Behind the pod of a survey boat, a logger case and a coil of spare cable ride on a small rack, and this crosspiece carries half of them. It spans two angle bars whose upright legs leave 394 mm between them. It lies on their flat legs and is bolted there by M5 screws, 188 mm to each side of the middle. The angles follow screw points that may be a millimetre out of place on either side. Lashing straps 18 mm wide pass underneath and turn up round one edge. The share of load is 15 N, and three times that when the boat slams. Salt water washes over it. The workshop needs twenty a year.

The load is small: 45 N in the middle of a 376 mm span gives 4.2 N·m. A flat bar of 30 x 4 mm has 80 mm³, so the stress is 53 MPa. It bends about 1.5 mm under the resting load, which a strapped case tolerates.

A flat section also suits the straps, which lie flat under it and turn up round its edge without a slot.

The length is 391 mm, which leaves 1.5 mm to the angle at each end. The two holes are 7 mm for M5 screws. That gives 1 mm of play each way, as much as the angles may be out. The end of the bar keeps 4 mm of metal outside the hole.

Sawn 6063-T6 flat bar with two drilled holes, painted black, is the whole job.

CAD program (CadQuery, mm):

```python
"""Rack bar."""

import cadquery as cq

RACK_HOLE = 7
RACK_Y = 200
RACK_ANGLE = (20, 3)
RACK_BAR = (30, 4)
RACK_GAUGE = 12

RACK_BAR_L = 2 * (RACK_Y - RACK_ANGLE[1]) - 3

bar = (
    cq.Workplane("XY")
    .rect(RACK_BAR[0], RACK_BAR_L)
    .pushPoints([(0, k * (RACK_Y - RACK_GAUGE)) for k in (-1, 1)])
    .circle(RACK_HOLE / 2)
    .extrude(RACK_BAR[1])
)

result = bar
```
